Needed: the small gear on the gearmotor that turns an antenna head. Heights are from the motor's face, in mm.

1. Meshes with a brass wheel of 60 teeth, module 0.5, 20 degree pressure angle, on an axis 21 away. The wheel's teeth lie between heights 6.4 and 10.0.
2. Sits on a 3 mm shaft, 10 long, with a flat 1 mm from the shaft's axis that starts at height 2.
3. Carries 0.18 N m at motor stall and runs at up to 230 rpm, in both directions.
4. The motor's mounting plate ends at height 2.5 and the housing's ceiling is at 11. The housing wall is 7.5 from the shaft's axis.
5. Must come off with a hand key when the motor is replaced.
6. 400 a year.

The 21 mm centre distance fixes the tooth count: 2 x 21/0.5 - 60 = 24. That gives a 12 mm pitch circle and a 13 mm tip, 1 mm clear of the housing wall.

Stall puts 0.18/0.006 = 30 N on the teeth. Over the wheel's 3.6 mm face that is about 49 MPa at the root, which free-cutting brass stands. It is turned from bar, hobbed and cross-tapped. The teeth are 4 mm wide, so they cover the wheel's face with a little to spare in height.

Below the teeth is a hub 8 mm across and 3.6 high for an M2 set screw on the shaft's flat. From flat to hub surface is 3 mm, so a 3 mm screw ends flush. The whole gear is 7.6 mm high and fits between plate and ceiling. Each tooth is thinned by 0.04 mm for backlash.

The part in CadQuery (millimetres):

```python
"""Pinion. z = 0 is the hub's lower end, at height 2.8 from the motor's face; the teeth are at the top."""

import math
import cadquery as cq

MODULE = 0.5
PINION_TEETH = 24
BACKLASH = 0.04
HUB_H = 3.6
SET_SCREW_H = 1.8
PINION_W, PINION_HUB_D = 4, 8
SHAFT_D = 3


def polar(r, angle):
    return r * math.cos(math.radians(angle)), r * math.sin(math.radians(angle))


def gear_outline(teeth):
    """Involute teeth, 20 degrees, one of them on +x."""
    pitch_r = MODULE * teeth / 2
    base_r, root_r, tip_r = pitch_r * math.cos(math.radians(20)), pitch_r - 1.25 * MODULE, pitch_r + MODULE

    def involute(r):
        angle = math.acos(min(base_r / r, 1))
        return math.tan(angle) - angle

    def half(r):
        return math.degrees((math.pi * MODULE / 2 - BACKLASH) / (2 * pitch_r) + involute(pitch_r) - involute(r))

    radii, step = [root_r + (tip_r - root_r) * k / 5 for k in range(6)], 360 / teeth
    outline = cq.Workplane("XY").moveTo(*polar(root_r, -half(root_r)))
    for middle in (k * step for k in range(teeth)):
        rise, fall = ([polar(r, middle + side * half(r)) for r in radii] for side in (-1, 1))
        outline = (
            outline.spline(rise[1:], includeCurrent=True)
            .threePointArc(polar(tip_r, middle), fall[-1])
            .spline(fall[-2::-1], includeCurrent=True)
            .threePointArc(polar(root_r, middle + step / 2), polar(root_r, middle + step - half(root_r)))
        )
    return outline.close()


def gear_blank(teeth, width, hub_d):
    """(radius, z) of a gear's outside from its hub up."""
    tip, top = MODULE * (teeth + 2) / 2, HUB_H + width
    return [(hub_d / 2 - 0.3, 0), (hub_d / 2, 0.3), (hub_d / 2, HUB_H), (tip - 0.3, HUB_H), (tip, HUB_H + 0.3), (tip, top - 0.3), (tip - 0.3, top)]


def gear(teeth, blank, bore):
    top = blank[-1][1]
    bore_side = [(bore / 2 + 0.3, top), (bore / 2, top - 0.3), (bore / 2, 0.3), (bore / 2 + 0.3, 0)]
    # M2 set screw, on the shaft's flat
    set_screw = cq.Workplane("YZ").center(0, SET_SCREW_H).circle(1).extrude(blank[1][0] + 1)
    return (
        cq.Workplane("XZ")
        .polyline(blank + bore_side)
        .close()
        .revolve(360, (0, 0), (0, 1))
        .intersect(gear_outline(teeth).extrude(top))
        .cut(set_screw)
    )


PINION_BLANK = gear_blank(PINION_TEETH, PINION_W, PINION_HUB_D)

result = gear(PINION_TEETH, PINION_BLANK, SHAFT_D)
```
